Transformers and a doubler at up to 4 kV stand on a wafer machine's floor and need a guard, 60 a year, that lifts off and keeps out fingers and drips from water hoses above. From its centre on the floor, the gear takes x -165 to 145, y -139 to 164 and 170 mm of height; M5 threads await the guard at x ±160, y ±200, and a post stands at x -237. A safety switch at x 212, y -140, 17 mm up, must have its plunger held in by a wall at x 200; mains and high-voltage leads leave toward -x in separate 28 mm snap-in bushes at y -79 and -140, 170 mm up; a 120 mm fan cools the gear from the -y side; and a drip tray of 430 x 380 mm, holding 4.5 litres, lies on top.

Water from above and fingers from the side are the dangers, and cooling air still has to pass. So the roof has no opening at all, and fan and vents are in the walls. Their slots are 10 mm wide, less than a 12 mm test finger.

One blank of 1.5 mm galvanised DX51D is laser-cut and folded into a box of 400 x 380 x 220 mm. The height leaves 48 mm over the gear for its leads. The zinc needs no paint, so the M5 screws also earth the box.

Only the two long sides have feet, folded outward. A foot of the same 19.5 mm at the front end would strike the switch, which stands 12 mm from the wall. The end walls stop 1 mm above the floor, so the box rests on its feet alone. At the corners gaps of 1.5 mm remain, too narrow for a finger, so they need no weld.

The holes for the two bushes are 61 mm apart and keep mains and high voltage separate.

CAD program (CadQuery, mm):

```python
"""Cage. Covers the high voltage; its roof is z = 0."""

import cadquery as cq

SHEET = 1.5
CLEAR = {3: 3.4, 4: 4.5, 5: 5.5, 6: 6.6, 8: 9}


def rectangle(length, width):
    """Corner points, anticlockwise about the origin: an outline or a hole pattern."""
    return [(-length / 2, -width / 2), (length / 2, -width / 2), (length / 2, width / 2), (-length / 2, width / 2)]


FAN_SCREWS = rectangle(105, 105)[::2]
CAGE_L = 400
CAGE_W = 380
CAGE_H = 220
CAGE_SCREWS, GROMMET_SEAT, GROMMET_DROP = rectangle(320, CAGE_W + 20), 28, 50
CAGE_BUSHES = {"mains": -79, "high voltage": -140}  # both in the rear wall
CAGE_FAN = (-80, -CAGE_W / 2, -100)  # in the side, under an unbroken roof

t = SHEET

# Roof and side walls, with feet turned outwards
sides = (
    cq.Workplane("YZ")
    .lineTo(CAGE_W / 2 - 2 * t, 0)
    .tangentArcPoint((2 * t, -2 * t))
    .lineTo(CAGE_W / 2, 2 * t - CAGE_H)
    .tangentArcPoint((t, -t))
    .line(18, 0)
    .line(0, -t)
    .line(-18, 0)
    .tangentArcPoint((-2 * t, 2 * t))
    .lineTo(CAGE_W / 2 - t, -2 * t)
    .tangentArcPoint((-t, t))
    .lineTo(0, -t)
    .close()
    .extrude(CAGE_L / 2 - 2 * t, both=True)
    .mirror("XZ", union=True)
)

# End walls, wider below the bend
ends = (
    cq.Workplane("XZ")
    .lineTo(CAGE_L / 2 - 2 * t, 0)
    .tangentArcPoint((2 * t, -2 * t))
    .lineTo(CAGE_L / 2, 1 - CAGE_H)
    .line(-t, 0)
    .lineTo(CAGE_L / 2 - t, -2 * t)
    .tangentArcPoint((-t, t))
    .lineTo(0, -t)
    .close()
    .extrude(CAGE_W / 2 - 2 * t, both=True)
    .union(
        cq.Workplane("XY", origin=(CAGE_L / 2 - t / 2, 0, 1 - CAGE_H))
        .box(t, CAGE_W - 4 * t + 2 * 1.2, CAGE_H - 2 * t - 1, centered=(True, True, False))
    )
    .mirror("YZ", union=True)
)

# Screw holes in the feet
screws = cq.Workplane("XY", origin=(0, 0, -CAGE_H)).pushPoints(CAGE_SCREWS).circle(6.5 / 2).extrude(t)

# Fan slots and screws
fan_slots = (
    cq.Workplane("XZ", origin=CAGE_FAN)
    .rarray(90, 14, 1, 7)
    .rect(90, 10)
    .extrude(-t)
    .edges("|Y")
    .fillet(4)
)
fan_screws = cq.Workplane("XZ", origin=CAGE_FAN).pushPoints(FAN_SCREWS).circle(CLEAR[4] / 2).extrude(-t)

# Bushes in the rear wall
bushes = (
    cq.Workplane("YZ")
    .pushPoints([(y, -GROMMET_DROP) for y in CAGE_BUSHES.values()])
    .circle(GROMMET_SEAT / 2)
    .extrude(-CAGE_L)
)

# Vents through both end walls
vents = (
    cq.Workplane("YZ", origin=(0, 0, 70 - CAGE_H))
    .rarray(110, 22, 3, 4)
    .rect(90, 10)
    .extrude(CAGE_L, both=True)
    .edges("|X")
    .fillet(4)
)

result = sides.union(ends).cut(screws).cut(fan_slots).cut(fan_screws).cut(bushes).cut(vents)
```
